Every rotor arm of a six-rotor aircraft ends in a flat seat for its motor and speed controller.

With the motor axis as datum and x pointing outwards along the arm:
- Motor screws M3, on crosses of 19 × 25 and 25 × 25 mm; shaft end up to 9 mm across
- Two tube clamps, with M2.5 screws at (±24.5, ±10.5) mm
- The 16 mm arm tube runs 3 mm below the underside of the seat
- Controller 45 × 20 mm, tied on at the hub side of the clamps
- Thrust 12 N, at 6,000 rpm
- Outdoors; mass at the tip is costly
- 18,000 a year

Thrust bends the seat between clamps 49 mm apart: 12 × 49 / 4 = 147 N mm. Across the shaft window and two motor holes, about 21 mm of width is left. In 2 mm sheet that gives 147 / 14 mm³, or about 10 MPa. Carbon/epoxy sheet, routed, is ample and light.

Eight 3.2 mm holes cover both motor crosses: six on a 25 mm circle and a pair 19 mm apart. The hexagonal window is 11 mm across flats and clears the shaft end. Motor screws need button heads: 1.65 mm of head and a 0.5 mm washer leave about 0.8 mm to the tube.

A tail 24 mm wide runs to 77 mm from the motor axis. That leaves 50 mm beyond the clamp for the controller. Its two ties go round the tail where it narrows to 22 mm, about 42 and 65 mm from the motor axis: notches 1 mm deep on each side keep them from sliding along it. Four slots, each 17 mm long, lie under the controller and only save weight: their outer edges are 18 mm apart, too close for ties round a 20 mm body. The plate is 105.5 × 40 mm overall, with two more slots across it, 17.5 mm from the motor axis.

The part in CadQuery (millimetres):

```python
"""Motor plate."""

import math
import cadquery as cq

PLATE = 2  # thickness of the sheet
CLEAR_D, M3_CLEAR_D = 2.7, 3.2
CORNER_R = 1.8  # routed corners
CLAMP_SCREWS = 21
MOUNT_PITCH = 49
MOTOR_OUTLINE = [(26.5, 0), (26.5, 6), (28.5, 8), (28.5, 12.5), (25, 15.7), (12.5, 15.7), (9, 20), (-9, 20), (-12.5, 15.7), (-26, 15.7), (-31.5, 12), (-36, 12), (-38.5, 11),
                 (-45, 11), (-47.5, 12), (-59, 12), (-61.5, 11), (-68, 11), (-70.5, 12), (-74, 12), (-77, 8.5), (-77, 0)]
MOTOR_CIRCLE, MOTOR_PAIR = 25, 19  # outrunner base, M3 on the 19 x 25 and 25 x 25 crosses
SHAFT_WINDOW_AF = 11
CROSS_SLOT_X, CROSS_SLOT = 17.5, (17, 6, 4)
TIE_SLOT_X, TIE_SLOT_Y, TIE_SLOT = (-42, -65), 6.5, (17, 5, 3.6)
QUADRANTS = [(1, 1), (-1, 1), (-1, -1), (1, -1)]


def sin(angle):
    return math.sin(math.radians(angle))


def cos(angle):
    return math.cos(math.radians(angle))


def fourfold(points):
    return [(sx * x, sy * y) for x, y in points for sx, sy in QUADRANTS]


def about_x(half):
    return [(x, y) for x, y in half if y] + [(x, -y) for x, y in reversed(half) if y]


def routed(points):
    """A polygon with routed corners."""
    return cq.Workplane("XY").polyline(points).close().extrude(PLATE).edges("|Z").fillet(CORNER_R)


def dog_bone(length, ends, waist):
    """A strap slot along x with round, wider ends."""
    bar = cq.Workplane("XY").rect(length - ends, waist).extrude(PLATE)
    return (
        cq.Workplane("XY")
        .rarray(length - ends, 1, 2, 1)
        .circle(ends / 2)
        .extrude(PLATE)
        .union(bar)
        .edges("|Z")
        .filter(lambda e: abs(abs(e.Center().y) - waist / 2) < 1e-6)
        .fillet(CORNER_R)
    )


MOUNT_HOLES = fourfold([(MOUNT_PITCH / 2, CLAMP_SCREWS / 2)])


def motor_plate():
    hexagon = [(SHAFT_WINDOW_AF / 2 / cos(30) * sin(60 * k), SHAFT_WINDOW_AF / 2 / cos(30) * cos(60 * k)) for k in range(6)]
    motor = [(MOTOR_CIRCLE / 2 * cos(a), MOTOR_CIRCLE / 2 * sin(a)) for a in (45, 90, 135, 225, 270, 315)] + [(MOTOR_PAIR / 2, 0), (-MOTOR_PAIR / 2, 0)]
    cross_slot = dog_bone(*CROSS_SLOT).rotate((0, 0, 0), (0, 0, 1), 90)
    tie_slot = dog_bone(*TIE_SLOT)

    plate = routed(about_x(MOTOR_OUTLINE)).cut(routed(hexagon))
    for side in (1, -1):
        plate = plate.cut(cross_slot.translate((side * CROSS_SLOT_X, 0, 0)))
        for x in TIE_SLOT_X:
            plate = plate.cut(tie_slot.translate((x, side * TIE_SLOT_Y, 0)))

    for d, centres in {CLEAR_D: MOUNT_HOLES, M3_CLEAR_D: motor}.items():
        plate = plate.faces(">Z").workplane(origin=(0, 0, 0)).pushPoints(centres).hole(d)
    return plate


result = motor_plate()
```
